- Raises one corner of a 1,000 kg load deck by 50 mm; it moves straight up and down without turning.
- Zero height is the jack's mounting face, with the deck down.
- A bronze nut turns on it: Tr24 × 5, thread from −24 to 12 mm, bored 26 mm above that.
- A wiper for a 25 mm rod sits from 67.5 to 71.5 mm. The jack's cover ends at 72 mm.
- It carries a top plate, 12 mm thick, with its underside at 83 mm and a 16 mm bore. Screws can come down through the plate.
- Solid stops are wanted 2 mm beyond each end of the stroke.
- Below, it runs in a closed tube of 38 mm bore with its floor at −98 mm.
- Up to 5.1 kN of compression and 12 N m from the nut; side loads go elsewhere.
- Greased. 800 a year.

Compression and a sliding thread call for a medium-carbon steel. C45 is turned in one piece with its collar and then blackened.

The thread ends in an 18 mm relief, the weakest section: 5,100 / 254 mm² = 20 MPa, with 10 MPa of shear from the nut's torque. From 14 mm upward it is a plain 24.96 mm rod. At full lift the rod's full diameter begins at 65.5 mm, still under the wiper, so the wiper never meets the thread.

The 44 mm collar spans 74 to 83 mm. Its underside meets the cover after 2 mm of overrun, which makes the lower stop. At the other end, −76 mm, an M10 hole takes a disc that meets the nut 2 mm past full lift.

A 15.96 mm spigot centres the top plate. Four M5 screws at 17 mm radius take the nut's torque, about 180 N each.

The model, in FreeCAD:

```python
"""Lift screw."""

import math
import FreeCAD as App
import Part
from FreeCAD import Vector

deck_z = 380
deck_t = 30
deck_pad, pad_pocket = (8, 22, 6), (26, 4)  # squeezed from 6.35; the pads let the deck bend and the frame twist without cocking the guides
stroke, overrun = 50, 2  # to the hard stops
shelf_z = 253
screw_d, screw_pitch = 24, 5  # ISO 2904 Tr24x5
screw_root = 18.5
thread_tip = 1.8
rod_d, rod_z, screw_relief = 25, 14, 9  # above the thread the screw is a plain rod, for the wiper
nut_end = -24
jack_h = 62
slip = 0.04  # off a shaft that slides or locates
cover_t = 10
collar_d = 44
collar_screw_r = 17
spigot_d = 16
top_plate_t = 12
top_plate_z = deck_z - deck_t + pad_pocket[1] - deck_pad[2] - top_plate_t - shelf_z
collar_z = jack_h + cover_t + overrun
screw_end = nut_end - stroke - overrun
PITCH = {3: 0.5, 4: 0.7, 5: 0.8, 6: 1, 8: 1.25, 10: 1.5, 12: 1.75}


def ring_of(r, count, start=0):
    return [(r * math.cos(math.radians(start + 360 * k / count)), r * math.sin(math.radians(start + 360 * k / count))) for k in range(count)]


def turned(*points):
    """A solid of revolution about z from (diameter, z) points."""
    outline = [Vector(d / 2, 0, z) for d, z in points]
    profile = Part.Face(Part.makePolygon(outline + outline[:1]))
    return profile.revolve(Vector(0, 0, 0), Vector(0, 0, 1), 360)


def blind_thread(size, depth, drilled=None):
    """A tapped hole below z = 0, with the tap drill running on past it."""
    core, drilled = size - PITCH[size], drilled or depth + 3 * PITCH[size]
    return turned((0, 0), (size, 0), (size, -depth), (core, -depth), (core, -drilled), (0, -drilled - 0.18 * core))


def helical_groove(r_floor, r_mouth, floor, flank, lead, z, turns):
    """A right-hand groove with straight flanks, starting on +x at z."""
    mouth = floor / 2 + abs(r_mouth - r_floor) * math.tan(math.radians(flank))
    corners = [Vector(r_floor, 0, -floor / 2), Vector(r_mouth, 0, -mouth), Vector(r_mouth, 0, mouth), Vector(r_floor, 0, floor / 2)]
    section = Part.makePolygon(corners + corners[:1])
    helix = Part.Wire(Part.makeLongHelix(lead, turns * lead, r_floor, 0))
    return helix.makePipeShell([section], True, True).translated(Vector(0, 0, z))


screw_groove_z = screw_pitch / 2  # where a groove crosses +x: half a pitch from the nut's
screw_outline = [(screw_root - 0.5, screw_end), (screw_d, screw_end + 2), (screw_d, rod_z - screw_relief - 2), (screw_root - 0.5, rod_z - screw_relief), (screw_root - 0.5, rod_z),
                 (screw_d, rod_z), (rod_d - slip, rod_z + 1.5), (rod_d - slip, collar_z), (collar_d, collar_z), (collar_d, top_plate_z),
                 (spigot_d - slip, top_plate_z), (spigot_d - slip, top_plate_z + 5.5), (spigot_d - slip - 1, top_plate_z + 6)]

screw = turned((0, screw_end), *screw_outline, (0, top_plate_z + 6))
screw = screw.cut(helical_groove(screw_root / 2, screw_d / 2 + 0.3, thread_tip, 15, screw_pitch, screw_groove_z - 17 * screw_pitch, 18))
for x, y in ring_of(collar_screw_r, 4, 45):
    screw = screw.cut(Part.makeCylinder(5 / 2, top_plate_z - collar_z, Vector(x, y, collar_z)))
end_up = App.Placement(Vector(0, 0, screw_end), App.Rotation(Vector(1, 0, 0), 180))
screw = screw.cut(blind_thread(10, 18).transformed(end_up.toMatrix()))

result = screw
Part.show(result)
```
